Under the patient's hand, this part swings about a wrist hinge and holds loops for four fingers and either thumb. With the hinge axis and middle line as datum, its underside is 18 mm above the axis, and it joins two side arms whose inner faces are 72.4 mm out and which end 51 mm forward. The drive holds only the left arm against turning; the right one is free on its pivot. An aluminium rib, 20 mm wide and 5 mm thick, is welded under the plate from arm to arm, its middle 40 mm forward. Hinge discs of 31 mm radius turn between 61 and 72.4 mm out. Ready-sewn loops, 22 mm wide, go on and off for washing: fingers at 26 mm pitch about 112 mm forward, thumbs 69.5 forward and 62 out. A 25 mm strap crosses at 65 mm forward, its legs 77 mm apart. The hand presses with 120 N at 100 mm. Nothing may lie over 180 mm from the axis or 105 mm from the middle. Yearly need: 300.

The plate should be light, because the drive lifts it, and it needs many slots. Laser-cut 3 mm aluminium 5052 suits both and welds to the arms. At their front ends, 120 N acts over 49 mm and gives 5.9 N m. Across 145 x 3 mm that is about 27 MPa on average, and more toward the left arm, which alone takes the torque. Each arm carries half the load, 60 N, so 12 N m less 60 N x 40 mm leaves 9.6 N m of twist where the rib meets that arm. Plate and rib, welded into a section of 20 x 8 mm, see about 29 MPa of shear there; 5052 softened by welding yields at about 37. In 20 mm of the plate alone it would be about 177 MPa, so the plate needs its rib.

The outline has three lobes, one for the fingers and one for each thumb, so either hand fits. It is 188 mm wide and reaches 162 mm from the axis. Notches start the wide part 28.5 mm forward. At the underside's height the discs reach 25.2 mm, so about 3 mm stays free.

Each loop has two 3 mm slots joined by a 3 mm gap, and a closed loop slips in edgewise. Neighbouring finger slots keep 5 mm of metal between them. The strap needs only two plain slots, since its end can be threaded. Edges are tumbled before coating to spare the fabric.

The part in FreeCAD (millimetres):

```python
"""Hand plate. x is forward from the hinge axis and y from the middle line; z = 0 is the underside, 18 above the axis."""

from math import sin, tan
import FreeCAD as App
import Part
from FreeCAD import Vector

BOX_W = 120
DISC_T = 5
THRUST_T = 1
END_PLAY = 0.2
PLATE_T = 3
ARM_FRONT = 51
HEEL_Y, DISC_NOTCH_X, DISC_NOTCH_Y = 34, 28.5, 57.5
THUMB_LOBE_X, THUMB_LOBE_R, FINGER_LOBE_Y, TIP_X = 116, 24, 52, 164.5
SLOT_W = 3
SLOT_END = 0.7
LOOP_W = 22
FINGER_PITCH = 26
FINGER_SPAN = 18
FINGER_X = (111, 113.5, 113.5, 111)
THUMB_X = 69.5
THUMB_Y = 62
THUMB_ANGLE = 19
THUMB_SPAN = 23
PALM_X = 65
PALM_W = 25
PALM_SPAN = 77
SIDE = BOX_W / 2
DRIVE_Y = SIDE + THRUST_T + END_PLAY
CARRIER_Y = DRIVE_Y + DISC_T + THRUST_T + END_PLAY
ARM_Y = CARRIER_Y + DISC_T
Z = Vector(0, 0, 1)
FINGERS = [App.Placement(Vector(x, (n - 1.5) * FINGER_PITCH, 0), App.Rotation()) for n, x in enumerate(FINGER_X)]
THUMBS = [App.Placement(Vector(THUMB_X, s * THUMB_Y, 0), App.Rotation(Z, s * THUMB_ANGLE)) for s in (-1, 1)]
PALM = [App.Placement(Vector(PALM_X, 0, 0), App.Rotation())]


def rounded(corners):
    """A closed line through corners (x, y, radius), each rounded by its own radius."""
    points = [Vector(c[0], c[1], 0) for c in corners]
    spans = []
    for n, (point, corner) in enumerate(zip(points, corners)):
        if len(corner) < 3:
            spans.append((point,))
            continue
        back = points[n - 1] - point
        on = points[(n + 1) % len(points)] - point
        back.normalize()
        on.normalize()
        half = back.getAngle(on) / 2
        reach, bulge = corner[2] / tan(half), corner[2] / sin(half) - corner[2]
        middle = back + on
        middle.normalize()
        spans.append((point + back * reach, point + middle * bulge, point + on * reach))
    edges = []
    for n, span in enumerate(spans):
        if len(span) == 3:
            edges.append(Part.Arc(*span).toShape())
        edges.append(Part.LineSegment(span[-1], spans[(n + 1) % len(spans)][0]).toShape())
    return Part.Wire(edges)


def hand_outline():
    half = [(0, HEEL_Y, 12), (DISC_NOTCH_X, DISC_NOTCH_Y, 2), (DISC_NOTCH_X, ARM_Y), (ARM_FRONT, ARM_Y, 5), (68, 86, 70),
            (THUMB_LOBE_X, 106, THUMB_LOBE_R), (THUMB_LOBE_X, FINGER_LOBE_Y, 16), (155.5, FINGER_LOBE_Y, 17)]
    return Part.Face(rounded([*half, (TIP_X, 0, 200), *[(c[0], -c[1], *c[2:]) for c in half[::-1]]]))


def slot_cutter(length, width, y, height):
    """A round-ended slot along x, centred on (0, y), reaching 1 past both faces of the plate."""
    r = width / 2
    x = length / 2 - r
    edges = [
        Part.LineSegment(Vector(-x, y - r, -1), Vector(x, y - r, -1)).toShape(),
        Part.Arc(Vector(x, y - r, -1), Vector(x + r, y, -1), Vector(x, y + r, -1)).toShape(),
        Part.LineSegment(Vector(x, y + r, -1), Vector(-x, y + r, -1)).toShape(),
        Part.Arc(Vector(-x, y + r, -1), Vector(-x - r, y, -1), Vector(-x, y - r, -1)).toShape(),
    ]
    return Part.Face(Part.Wire(edges)).extrude(Vector(0, 0, height + 2))


thickness = PLATE_T
loop_slot = SLOT_W
strap_slot = SLOT_W

sheet = hand_outline().extrude(Vector(0, 0, thickness))

cutters = []
for places, span, width, slot_w in ((FINGERS, FINGER_SPAN, LOOP_W, loop_slot), (THUMBS, THUMB_SPAN, LOOP_W, loop_slot), (PALM, PALM_SPAN, PALM_W, strap_slot)):
    for place in places:
        for y in (-span / 2, span / 2):
            cutters.append(slot_cutter(width + 2 * SLOT_END, slot_w, y, thickness).transformed(place.toMatrix()))
for places, span in ((FINGERS, FINGER_SPAN), (THUMBS, THUMB_SPAN)):
    for place in places:  # a ready-sewn loop slips on and off edgewise through this gap
        gap = Part.makeBox(loop_slot, span, thickness + 2, Vector(-loop_slot / 2, -span / 2, -1))
        cutters.append(gap.transformed(place.toMatrix()))

result = sheet.cut(cutters)
Part.show(result)
```
